Small DC motors in a stereo drive its disc changer and its cassette decks by round belts. All of them should take the same pulley.
- Each system has four: three drive one belt each, and the fourth drives two belts at once. At 100,000 systems that makes 400,000 a year.
- Shaft: 2 mm, knurled, ending 10 mm from the motor's mounting face.
- Belts: 1.2 mm round cord, with their middles 4.7 mm and 7.1 mm from that face. Single belts use the nearer position.
- Pitch diameter is 7.5 mm, set by the speeds of the driven wheels.
- A 2 mm panel lies on the motor's face. Screw heads stand on it up to 3.6 mm from the face, no nearer than 6.5 mm to the shaft's axis.
- The single-belt motors give 0.6 W at 2700 rpm, the fourth 0.8 W at 2400 rpm. Indoor use.

Two grooves on every pulley cost almost no material and leave one part to mould and stock, although three of the four use only one groove.

It is injection moulded in acetal. Two side jaws form the grooves, which could not leave a mould that opens along the shaft. The body is 8.7 mm across and 6 mm long, from 2.9 to 8.9 mm off the motor's face. It clears the panel by 0.9 mm and stays well inside the screw heads.

The grooves are V-shaped, so belt tension wedges the cord against both flanks. The cord's middle then rides about 0.12 mm outside the pitch radius, so the driven wheels run slightly fast. A land of about 0.65 mm separates the two belts.

The bore is 1.98 mm, so the 2 mm knurl bites as the pulley is pressed on. The torque is small: 0.8 W at 2400 rpm, or 3.2 mNm, in running. No screw or flat is needed.

The model, in FreeCAD:

```python
"""Motor pulley."""

import FreeCAD as App
import Part
from FreeCAD import Vector

MOTOR_PULLEY = 7.5
GROOVES = (4.7, 7.1)
KNURL_BORE = 1.98  # a knurl on the 2 mm shaft bites into it


def turned(profile):
    """Revolves (radius, z) corners about z."""
    points = [Vector(r, 0, z) for r, z in profile]
    face = Part.Face(Part.makePolygon(points + points[:1]))
    return face.revolve(Vector(0, 0, 0), Vector(0, 0, 1), 360)


def groove(pitch_d, z):
    r = pitch_d / 2
    return turned([(r - 0.8, z - 0.25), (r + 1, z - 1.05), (r + 2, z - 1.05), (r + 2, z + 1.05), (r + 1, z + 1.05), (r - 0.8, z + 0.25)])


bottom = GROOVES[0] - 1.8
height = GROOVES[1] - GROOVES[0] + 3.6
pulley = Part.makeCylinder((MOTOR_PULLEY + 1.2) / 2, height, Vector(0, 0, bottom))
for z in GROOVES:
    pulley = pulley.cut(groove(MOTOR_PULLEY, z))
pulley = pulley.cut(Part.makeCylinder(KNURL_BORE / 2, height + 2, Vector(0, 0, bottom - 1)))

result = pulley
Part.show(result)
```
